On this tracked mower the track's beam hangs beside the frame on a short welded channel. The channel's flat top is 54 wide, from the side wall out to the beam, and the wall rises square from it. The corner between the two needs bracing at two places on each side: four braces per machine, 2,000 a year.

Take the corner as datum. A kerb strike puts 2,200 N upward on the track, 92 mm out from the wall, shared by two braces. Up the wall there is room for 120 mm; above that runs the rubber track. Both neighbours are steel, 3 mm (wall) and 4 mm (channel). Mud collects here.

The channel's top is only 54 wide, so the brace has to gain its stiffness in height. I make it 36 wide at the foot and 100 high on the wall, tapering to 8 at the top.

Each brace takes half of 2,200 N × 0.092 m, about 101 N m. On the wall the 4 mm plate is 94 deep, less its cut corner: 101,000 / (4 × 94² / 6) = 17 MPa. The foot works harder, for it has only 30 mm on the channel. If it had no help from the channel's own weld to the wall, 1,100 N would act 71 mm outside the foot's middle: 1,100 × 71 / (4 × 30² / 6) + 1,100 / (4 × 30) = 139 MPa, against a yield of 235. The plate holds, but the short weld at the foot needs as much care as the long one on the thin wall. The height spreads the load along the wall.

It is a flat S235 blank, laser cut, in the channel's own thickness. The inner corner is cut off by 6 mm to pass over the weld between channel and wall. The toe and the top end blunt, 8 mm each, so there is metal for the weld to finish on.

CAD program (CadQuery, mm):

```python
"""Gusset."""

import cadquery as cq

GUSSET_T = 4
GUSSET_W = 36
GUSSET_H = 100

result = (
    cq.Workplane("XY")
    .workplane(offset=-GUSSET_T / 2)
    .polyline([(6, 0), (GUSSET_W, 0), (GUSSET_W, 8), (8, GUSSET_H), (0, GUSSET_H), (0, 6)])
    .close()
    .extrude(GUSSET_T)
)
```
